A robot vacuum's right drive wheel hangs on a swing arm that is also its gearbox. This part closes the gearbox on its outer side and carries the arm's outer pivot. Datum: the case's joint face, z outward; origin on the motor's axis, x along the gear train.

- Case opening: radii 13.3, 15.8, 18.2 and 18.2 round x 0, 17, 38 and 60, joined by tangents.
- Pilot holes for 2.2 mm screws at (14, 21), (56, 24), (36, -24).
- Gear pins of 2 mm at x 17 and 38 end at z 5.4 and need support there, up to 30 N sideways.
- Gears reach z 4.1, their 6.8 mm hubs z 4.3. Each hub's end has a gate mark at radius 2.8, up to 0.4 high.
- The wheel well's wall starts at z 6.7, with an 8.3 mm bearing hole on the motor's axis, 2.5 deep. The arm swings 26° there under 20 N.
- Grit, hair and damp.
- 200,000 a year.

The pins must keep their centres under load, so the cover is glass-filled nylon. It follows the case's outline with a 1.8 mm wall and stands 6.2 mm high, 0.5 mm short of the well's wall.

Its inner face lies at z 4.4, which clears the gear hubs by 0.1 mm. The pin seats go 1.1 mm into that face. With 1 mm of pin engaged, 30 N gives 30 / (2 x 1) = 15 MPa, which the filled nylon carries easily. A ring groove 0.5 mm deep round each pin lets the gate marks pass, so the hubs run on clean plastic inside it.

The pivot is a stub 8 mm in diameter and 3 mm long, moulded in one piece with the cover. It is hollow, with a 1.8 mm wall, so that it does not sink as it cools. Under 20 N its bearing pressure is 20 / (8 x 2.5) = 1 MPa, and it needs no bush. Three ears take the screws.

The part in CadQuery (millimetres):

```python
"""Right arm cover. The case's joint face lies at z 8.2 here, so every height is 8.2 mm more than in the brief."""

from math import acos, cos, degrees, radians, sin
import cadquery as cq

THIN = 1.8
THIN_CORNER = 0.9
SMALL_BOSS = 4.6
SMALL_CLEAR = 2.4
FIRST, SECOND, THIRD = (0.5, 12, 56), (0.7, 12, 48), (0.8, 13, 42)
SHIFT = 0.3
CASE_SPLIT, CASE_TOP, GEAR_ROOM = 8.2, 14.4, 0.8
PIN_SEAT = 2.05
ARM_PIN = (-2.4, 13.6)
GEAR_GATE_R = 2.8
GATE_GROOVE_W = 2
GATE_ROOM = 0.5
TRUNNION_D = 8
ARM_EARS = [(14, 21), (56, 24), (36, -24)]


def centres(stage):
    """The centre distance of a spur stage."""
    return stage[0] * (stage[1] + stage[2]) / 2


def polar(r, angle, at=(0, 0)):
    return at[0] + r * cos(radians(angle)), at[1] + r * sin(radians(angle))


ARM_PINS = (centres(FIRST), centres(FIRST) + centres(SECOND))
ARM_L = ARM_PINS[1] + centres(THIRD)


def tip_r(stage):
    return stage[0] * (stage[2] / 2 + 1 - SHIFT)


def case_outline(circles, grow):
    """Circles (x, radius) along the x axis, each joined to the next by their tangents."""
    spreads = [degrees(acos((r0 - r1) / (x1 - x0))) for (x0, r0), (x1, r1) in zip(circles, circles[1:])]
    inner = range(1, len(circles) - 1)
    arcs = [(circles[i], -spreads[i - 1], -spreads[i]) for i in inner]
    arcs += [(circles[-1], -spreads[-1], spreads[-1])]
    arcs += [(circles[i], spreads[i], spreads[i - 1]) for i in reversed(inner)]
    arcs += [(circles[0], spreads[0], 360 - spreads[0])]

    x, r = circles[0]
    outline = cq.Workplane("XY", origin=(0, 0, CASE_SPLIT)).moveTo(*polar(r + grow, -spreads[0], (x, 0)))
    for (x, r), start, end in arcs:
        outline = outline.lineTo(*polar(r + grow, start, (x, 0))).threePointArc(
            polar(r + grow, (start + end) / 2, (x, 0)), polar(r + grow, end, (x, 0))
        )
    return outline.close()


ARM_CIRCLES = [
    (0, 13.3),
    (ARM_PINS[0], tip_r(FIRST) + GEAR_ROOM + 0.6),
    (ARM_PINS[1], tip_r(THIRD) + GEAR_ROOM),
    (ARM_L, tip_r(THIRD) + GEAR_ROOM),
]
spots = [(x, 0) for x in ARM_PINS]
joint = cq.Workplane("XY", origin=(0, 0, CASE_SPLIT))

cover = case_outline(ARM_CIRCLES, THIN).extrude(CASE_TOP - CASE_SPLIT, taper=1)

# Ears that reach from the case's wall to each screw.
ear_d = SMALL_BOSS + 0.4
for x, y in ARM_EARS:
    cover = cover.union(joint.center(x, y * 0.85).slot2D(abs(y) * 0.3 + ear_d, ear_d, 90).extrude(THIN))

room = (
    case_outline(ARM_CIRCLES, 0)
    .extrude(CASE_TOP - THIN - CASE_SPLIT, taper=1)
    .faces(">Z")
    .edges()
    .fillet(THIN_CORNER)
)
gate_grooves = (
    cq.Workplane("XY", origin=(0, 0, CASE_TOP - THIN))
    .pushPoints(spots)
    .circle(GEAR_GATE_R + GATE_GROOVE_W / 2)
    .circle(GEAR_GATE_R - GATE_GROOVE_W / 2)
    .extrude(GATE_ROOM)
)
pin_seats = joint.pushPoints(spots).circle(PIN_SEAT / 2).extrude(ARM_PIN[1] + 0.1 - CASE_SPLIT)
screw_holes = joint.pushPoints(ARM_EARS).circle(SMALL_CLEAR / 2).extrude(CASE_TOP - CASE_SPLIT)
cover = cover.cut(room).cut(gate_grooves).cut(pin_seats).cut(screw_holes)

trunnion = (
    cq.Workplane("XY", origin=(0, 0, CASE_TOP))
    .circle(TRUNNION_D / 2)
    .circle((TRUNNION_D - 3.6) / 2)
    .extrude(3)
)

result = cover.union(trunnion)
```
